Each end of a servomotor's rotor needs a place for balancing putty and a firm stop for the core. The part sits on a 29.95 mm shaft seat. On one side is the core, 44 mm across, with magnets out to 51 mm whose ends lie 0.25 mm back; on the other is a 34 mm shaft collar or a 42 mm shim. The rotor turns at up to 6,000 rpm in a 53 mm bore, runs up to 100 K above room temperature, and should gain as little inertia as possible. The part must never come loose. 24,000 are made a year.

So close to the magnets' ends, a steel disc would short part of their flux. Aluminium 6061-T6 does not, and the pair weighs only 24 g.

Aluminium grows more than steel, so the fit decides whether the disc holds. The bore is 29.87 mm H7, 0.05 to 0.08 mm tight on the seat. At 100 K above room temperature the difference in growth is 12 x 10⁻⁶ x 30 x 100 = 0.036 mm, so some grip remains. Heated to 200 °C, the bore opens by about 0.13 mm and the disc drops on freely.

It is 48 mm across: wide enough to cover most of the magnets' ends and carry putty at a useful radius, yet 2.5 mm clear of the stator bore. At 4 mm thick it is turned from tube, with 0.5 mm chamfers that help it onto the shaft.

The part in build123d (millimetres):

```python
"""Balance disc."""

from build123d import *

LEAD_IN = 0.5
DISC_D, DISC_T, DISC_SHRINK = 48, 4, 0.08
BOND_PLAY = 0.05
SEAT_D = 30
DISC_BORE = SEAT_D - BOND_PLAY - DISC_SHRINK  # H7, shrunk on the shaft seat
inner_d = DISC_BORE
outer_d = DISC_D
height = DISC_T
edge = LEAD_IN

with BuildPart() as plain:
    with BuildSketch():
        Circle(outer_d / 2)
        Circle(inner_d / 2, mode=Mode.SUBTRACT)
    extrude(amount=height)
    if edge:
        chamfer(plain.edges().filter_by(GeomType.CIRCLE), edge)

result = plain.part
```
